An oil gun has a battery meter on top of its cast body. This cover holds and protects the electronics.

Datum: centre of the outline, on the gasket's upper face; z outward.
- Body outline: 96 × 90 mm, with bowed sides (R89), bowed lower edge (R99), straight upper edge and R12 corners.
- Four M3 screws come from the body at x ±35.5, y −30 and 34, reaching z 5.7. They are undone for battery changes.
- Circuit board: upper face at z 13.8, 2.9 mm tapping screws at x ±22, y −33 and 35.
- Display glass, 46 × 32 mm, centred, front at z 19.3, pressed outward by foam. Visible area 44 × 28 mm.
- Clear lens, 52 × 32 × 1.5 mm.
- Two 12 mm rubber buttons at x ±13, y 28. Their 16 mm skirts reach z 21.5 and need 0.8 mm of squeeze to seal.
- A rubber guard covers the sides and the edge of the face. It stands 2.6 mm above the face, with a window for the lens and buttons.
- Oil, and drops onto concrete.
- 3,000 a year.

The buttons set the height. A roof at z 20.7 squeezes their skirts by 0.8 mm, and with a 2 mm wall the outside is at 22.7.

Glass-filled nylon resists oil and knocks. Every post, boss and opening points along the mould's draw, so the tool needs no slides. The outer edge is rounded 9 mm to spread a blow.

Four 9 mm posts take brass M3 inserts, because threads cut in plastic would wear with each battery change. The holes run on to 19 mm deep, so the posts are not solid lumps. About 4.2 mm of plastic is still left between each hole and the outside, twice the wall, so shallow sinks can form there, under the guard.

Four 6 mm bosses come down to the board's upper face, with 2.3 mm holes for the tapping screws. A frame 1.4 mm high round the window meets the display glass, and the foam presses the glass against it.

Outside, a recess 1 mm deep locates the lens. The smaller window leaves a ledge at least 2 mm wide for the glue.

CAD program (CadQuery, mm):

```python
"""Face cover. z = 0 lies 4.3 mm below the brief's datum, which is at FACE_RIM."""

import cadquery as cq

GASKET_GAP = 0.8
DECK_Z = 3.5
FACE_SCREWS = [(x, y) for x in (-35.5, 35.5) for y in (-30, 34)]
BOARD_SCREWS = [(x, y) for x in (-22, 22) for y in (-33, 35)]
FACE_RIM = DECK_Z + GASKET_GAP
FACE_Z = 27
FACE_WALL = 2
FACE_R = 9
LENS, WINDOW, KEY_D, KEYS = (52, 32), (44, 28), 12, [(-13, 28), (13, 28)]
BOARD_Z = 16.5
BOARD_T = 1.6
LCD_T = 2.8
LCD_LIFT = 2.7


def level(z):
    """A horizontal workplane at height z."""
    return cq.Workplane("XY", origin=(0, 0, z))


def head_outline(grow=0):
    """The barrel outline of the meter's housing."""
    outline = cq.Sketch().push([(0, 45 + grow - 60)]).rect(120, 120).reset()
    for x, y, radius in ((-41, 2, 89), (41, 2, 89), (0, 54, 99)):
        place = cq.Location(cq.Vector(x, y, 0), cq.Vector(0, 0, 1), 90)
        outline = outline.push([place]).circle(radius + grow, mode="i").reset()
    return outline.vertices().fillet(12 + grow).reset()


def head(grow, bottom, top, radius):
    """The housing's cushion shape, grown all round."""
    return (
        level(bottom)
        .placeSketch(head_outline(grow))
        .extrude(top - bottom, taper=1)
        .faces(">Z")
        .edges()
        .fillet(radius)
    )


def rounded_block(width, height, radius, bottom, top):
    """A block with rounded upright edges, centred on z."""
    return level(bottom).rect(width, height).extrude(top - bottom).edges("|Z").fillet(radius)


inside, board = FACE_Z - FACE_WALL, BOARD_Z + BOARD_T
glass = board + LCD_LIFT + LCD_T

cover = head(0, FACE_RIM, FACE_Z, FACE_R).cut(
    head(-FACE_WALL, FACE_RIM, inside, FACE_R - FACE_WALL)
)

# posts for the threaded inserts
posts = (
    level(FACE_RIM)
    .pushPoints(FACE_SCREWS)
    .circle(4.5)
    .extrude(FACE_Z - FACE_RIM, taper=-0.6)
    .intersect(head(-1, FACE_RIM, FACE_Z - 1, FACE_R - 1))
)
cover = cover.union(posts)
insert_hole = (
    cq.Workplane("XZ")
    .polyline([(0, 0), (2, 0), (2, 6), (1.8, 6), (1.6, 19), (0, 19)])
    .close()
    .revolve(360, (0, 0, 0), (0, 1, 0))
)
for x, y in FACE_SCREWS:
    cover = cover.cut(insert_hole.translate((x, y, FACE_RIM)))

# bosses for the board
bosses = level(board).pushPoints(BOARD_SCREWS).circle(3).extrude(inside + 0.5 - board, taper=-1)
boss_holes = level(board).pushPoints(BOARD_SCREWS).circle(1.15).extrude(inside - board)
cover = cover.union(bosses).cut(boss_holes)

# frame that the display's pads press it against
cover = cover.union(rounded_block(WINDOW[0] + 3, WINDOW[1] + 3, 2, glass, inside))

# recess for the lens, then the window and the key holes through frame and wall
cover = cover.cut(rounded_block(LENS[0] + 0.3, LENS[1] + 0.3, 1.5, FACE_Z - 1, FACE_Z + 1))
cover = cover.cut(rounded_block(*WINDOW, 1, glass, FACE_Z + 1))
cover = cover.cut(
    level(glass).pushPoints(KEYS).circle(KEY_D / 2 + 0.25).extrude(FACE_Z + 1 - glass)
)

result = cover
```
